- Purpose: hold two air cylinders upright beside a hip post, so that they can swing a robot's leg.
- Datum: the joint's axis, with heights measured up the post.
- Post: 16 mm diameter. The fork below it ends at 52 mm. The post has a 20 mm shoulder, 2.5 mm thick, with its underside at 66 mm; the post is drawn down with 13 kN.
- A beam rests on this piece at 69 mm, and must not touch the shoulder.
- Cylinders: 59 mm from the post's axis and 30 mm apart, barrels 24 mm. They sit at 69 mm, with threaded noses 15.88 mm across and 12.7 mm long, and nuts 4 mm thick.
- Load: 534 N from the pair, reversing at every step.
- Two needed each year.

The pair pulls 59 mm off the post, so the post's joint sees 534 × 0.059 = 31.5 N m, reversing. I let the post's shoulder clamp the piece against the fork, with preload to carry that moment. A bond and a 3 mm cross pin locate it.

It is a T-shaped plate of 7075-T6, milled from both sides. At 8 mm thick it leaves room on the noses for their nuts. A 21 mm collar reaches 9 mm down to the fork. The shoulder lies in a recess 3 mm deep, half a millimetre below the top face, so the beam rests on the plate alone.

The noses go through plain 16 mm holes, so each cylinder can be turned to point its port before its nut is tightened. A 10 mm hole lightens the arm. The section there sees 15.8 N m over 14 × 8 mm, or about 105 MPa.

At the edge of the recess, a plain 8 mm arm would join the collar through only 5 mm of metal. That would see 534 × 0.049 = 26 N m over 24 × 5 mm, or about 260 MPa, and 7075-T6 endures only some 160 MPa of reversing stress, so it could crack in time. A rib therefore thickens the arm by 4 mm underneath, from the collar to 20 mm from the post's axis. That leaves 9 mm under the recess, and 26 N m over 20 × 9 mm is about 97 MPa. Where the rib ends, the plain arm sees 534 × 0.039 = 21 N m over 24 × 8 mm, or about 81 MPa. At 20 mm wide the rib is narrower than the collar, and so leaves the cross pin's hole clear.

The model, in build123d:

```python
"""Middle beta plate, drawn about the post's axis. z = 0 is the arm's underside beyond its rib, 61 mm up the post from the joint's axis."""

import math
from collections import namedtuple
from functools import cache
from build123d import *

SHAFT_UNDER = 5.5
FLANGE_GAP = 0.3
WASHER_T, WASHER_SUNK, END_PLAY = 1, 0.5, 0.1
PLAY = 0.05
LEAD = 0.4
Needles = namedtuple("Needles", "name d w seat needle count grams")  # the seat is R7, as a drawn cup needs in light alloy
Brackets = namedtuple("Brackets", "high heel toe screw_x screw_l")


class Hinge(namedtuple("Hinge", "prefix shaft seat washer r hub_w fork_w throat root bearing bracket")):
    """A size of joint. The hub's seat is up to 0.04 tight on the h6 shaft (0.03 in a knee); throat and root are the two faces of the fork's floor."""

    @property
    def gap(self):
        return self.hub_w + 2 * (WASHER_T - WASHER_SUNK + END_PLAY)

    @property
    def flange_z(self):
        return self.fork_w / 2 + FLANGE_GAP

    @property
    def shaft_top(self):
        return self.fork_w / 2 + self.bracket.high - SHAFT_UNDER

    @property
    def screws(self):
        return [(self.bracket.screw_x, side * BRACKET_SCREW_Y) for side in (-1, 1)]

    def named(self, piece):
        return (self.prefix + piece).capitalize()


HINGE = Hinge("", 8, 7.96, 14, 10, 20, 38, 24, 30, Needles("HN0808", 12, 8, 11.97, 1.5, 19, (1.49, 1.22)), Brackets(9.5, 8, 18.5, 14, 16))
FORK_ROOT = HINGE.root
FORK_SOCKET = 22
FORK_END = FORK_ROOT + FORK_SOCKET
TUBE_D = 16
PIN_D = 3
SHOULDER_SEAT = (20.5, 3)
BLEND = 4.5
CLEAR = {2.5: 2.7, 3: 3.4, 4: 4.5, 4.83: 5.1, 5: 5.5, 6: 6.6, 6.35: 6.6, 7.94: 8.2, 11.11: 11.3, 15.88: 16}
BRACKET_SCREW_Y = 5.5
EYE_T = 8
PLATE_T, COLLAR_R, PLATE_R, LOBE_R, PLATE_WINDOW = 8, 10.5, 12, 12, 10
RIB_END, RIB_W, RIB_T = 20, 20, 4  # under the arm, to this far from the post's axis: it makes up for the shoulder's recess
Threads = namedtuple("Threads", "name d pitch")
UNF_10, UNF_1_4, UNF_5_16 = Threads("10-32", 4.83, 0.794), Threads("1/4-28", 6.35, 0.907), Threads("5/16-24", 7.94, 1.058)
UNF_7_16, UNF_5_8, NPT_1_8 = Threads("7/16-20", 11.11, 1.27), Threads("5/8-18", 15.88, 1.411), Threads("1/8 NPT", 10.29, 0.941)
JAM_NUTS = {UNF_10: ("Small jam nut", 9.5, 3.2), UNF_1_4: ("Jam nut", 11.1, 4), UNF_5_16: ("Large jam nut", 12.7, 4.8)}
Cylinders = namedtuple("Cylinders", "stroke bore outside dead head nose nose_l rod port extra", defaults=[0])
BORES = {  # 9/16, 5/8, 3/4, 7/8 and 1-1/16 inch; the rods are ordered with a longer thread, for two nuts
    14: (14.3, 16, 36, 12, UNF_7_16, 11, UNF_10, UNF_10),
    16: (15.9, 17.5, 46, 15, UNF_7_16, 11, UNF_10, UNF_10),
    19: (19.1, 20.6, 42, 15, UNF_5_8, 12.7, UNF_1_4, NPT_1_8, 3.5),
    22: (22.2, 24, 42, 15, UNF_5_8, 12.7, UNF_1_4, NPT_1_8),
    27: (27, 28.5, 44, 15, UNF_5_8, 12.7, UNF_5_16, NPT_1_8),
}
STROKES = {19: 19.05, 32: 31.75, 38: 38.1, 44: 44.45, 57: 57.15}  # 3/4 to 2-1/4 inch; their ends are the joints' stops
CYLINDERS = {f"Cylinder {bore}x{stroke}": Cylinders(STROKES[stroke], *BORES[bore]) for bore, strokes in {14: [57], 16: [32], 19: [38], 22: [32, 38, 44], 27: [32, 38, 44]}.items() for stroke in strokes}
CYLINDERS["Cylinder 27x19"] = Cylinders(STROKES[19], *BORES[27], extra=3.2)
TWIN, COXA_TWIN = 30, 48  # between the cylinders of a pair; on a coxa they stand wide apart
ROD_ADJUST = 1
ROD_FLATS = (3.2, 0.5)
ROD_OUT = ROD_ADJUST + ROD_FLATS[0] + 0.5  # from the rear nut to the nose with the rod right in: thread and flats never enter the guide


def eye_length(size):
    return EYE_T / 2 + JAM_NUTS[size.rod][2]


class Drive(namedtuple("Drive", "cylinder twin lever link swing back", defaults=[False])):
    """A joint's cylinder, the pitch of its pair (0 for one), its lever arm, its link and its range. back: the rods pass the lever, and the link runs back to it."""

    @property
    def size(self):
        return CYLINDERS[self.cylinder]

    @property
    def eye(self):  # from the link's dowel to the back of the rear jam nut
        return eye_length(self.size)

    @property
    def offset(self):  # of the rod from the joint's axis: the link leans as far one way at mid-range as the other way at the ends
        return round(self.lever * (1 + cos(self.swing / 2)) / 2, 1)

    @property
    def reach(self):  # from the joint's axis to the cylinder's shoulder
        return round((-self.link if self.back else self.link) + self.eye + self.size.stroke / 2 + ROD_OUT + self.size.extra + self.size.nose_l)

    @property
    def rods(self):
        return (-self.twin / 2, self.twin / 2) if self.twin else (0,)

    def pins(self, angle):
        """The link's two ends, with the lever at this angle from mid-range."""
        x, y = -self.lever * sin(angle), self.lever * cos(angle)
        run = math.sqrt(self.link**2 - (self.offset - y) ** 2)
        return (x, y), (x - run if self.back else x + run, self.offset)


MIDDLE_BETA = Drive("Cylinder 22x32", TWIN, 60, 28, 30)
MIDDLE_CF = Drive("Cylinder 22x44", COXA_TWIN, 50, 43, 50)  # on the outer side of the coxa
Legs = namedtuple("Legs", "drop skew swing coxa twist fold femur aside knee tibia tibia_d")
MIDDLE = Legs(68, 60, 16, 57, 0, 87, 155, 21, 0, 165, 13)
HEAD_BOSS = (MIDDLE.coxa - FORK_END, 20)  # a middle coxa runs through its head, which is clamped between fork and plate: behind and before the bend
UP = (Align.CENTER, Align.CENTER, Align.MIN)
DOWN = (Align.CENTER, Align.CENTER, Align.MAX)
Y = Vector(0, 1, 0)
Z = Vector(0, 0, 1)


def sin(angle):
    return math.sin(math.radians(angle))


def cos(angle):
    return math.cos(math.radians(angle))


def hole(at, out, d, depth, lead=0, far_lead=0):
    """A hole into the face that looks toward out, with lead-in chamfers."""
    mouth = Plane(at, z_dir=out)
    with Locations(mouth):
        Cylinder(d / 2, depth, align=DOWN, mode=Mode.SUBTRACT)
        if lead:
            Cone(d / 2, d / 2 + lead, lead, align=DOWN, mode=Mode.SUBTRACT)
    if far_lead:
        with Locations(mouth.offset(-depth)):
            Cone(d / 2 + far_lead, d / 2, far_lead, align=UP, mode=Mode.SUBTRACT)


def belt(a, ra, b, rb):
    """The outline round two circles."""
    a, b = Vector(a), Vector(b)
    way, lean = (b - a).normalized(), math.degrees(math.acos((ra - rb) / (b - a).length))
    left, right = way.rotate(Axis.Z, lean), way.rotate(Axis.Z, -lean)
    with BuildSketch() as outline:
        with BuildLine():
            Line(a + left * ra, b + left * rb)
            ThreePointArc(b + left * rb, b + way * rb, b + right * rb)
            Line(b + right * rb, a + right * ra)
            ThreePointArc(a + right * ra, a - way * ra, a + left * ra)
        make_face()
    return upright(outline.sketch)


def upright(sketch):
    face = sketch.faces()[0]
    return face if face.normal_at().Z > 0 else -face


def blended(*faces, radius=BLEND):
    """The faces as one, with the inside corners rounded."""
    with BuildSketch() as outline:
        add(list(faces))
        offset(amount=radius)
        offset(amount=-radius)
    return upright(outline.sketch)


def tongue(radius, length):
    """Round about the origin, straight from there to x = length."""
    side = math.copysign(radius, length)
    with BuildSketch() as outline:
        with BuildLine():
            Polyline((0, -radius), (length, -radius), (length, radius), (0, radius))
            ThreePointArc((0, radius), (-side, 0), (0, -radius))
        make_face()
    return upright(outline.sketch)


def collar(drive):
    """How far a plate's collar stands out toward the fork."""
    return drive.reach - PLATE_T - FORK_END - sum(HEAD_BOSS) * (drive is MIDDLE_CF)


@cache
def make_plate(drive):
    """Holds one or two cylinders beside a tube."""
    e, long, sunk = drive.offset, collar(drive), SHOULDER_SEAT[1]
    with BuildPart() as plate:
        if drive.twin:
            outline = blended(tongue(PLATE_R, e), belt((e, drive.rods[0]), LOBE_R, (e, drive.rods[1]), LOBE_R), radius=2 * BLEND)
        else:
            outline = belt((0, 0), PLATE_R, (e, 0), LOBE_R)
        extrude(outline, PLATE_T)
        Cylinder(COLLAR_R, long, align=DOWN)
        Box(RIB_END, RIB_W, RIB_T, align=(Align.MIN, Align.CENTER, Align.MAX))  # narrower than the collar, clear of the cross pin
        hole((0, 0, PLATE_T), Z, *SHOULDER_SEAT)
        hole((0, 0, PLATE_T - sunk), Z, TUBE_D + PLAY, PLATE_T - sunk + long, LEAD, LEAD)
        hole((0, COLLAR_R, -long / 2), Y, PIN_D, 2 * COLLAR_R)
        for y in drive.rods:
            hole((e, y, PLATE_T), Z, CLEAR[drive.size.nose.d], PLATE_T)  # for the 5/8-18 nose
        if e > 4 * PLATE_WINDOW:
            hole((e / 2, 0, PLATE_T), Z, PLATE_WINDOW, PLATE_T)
    return plate.part


result = make_plate(MIDDLE_BETA)
```
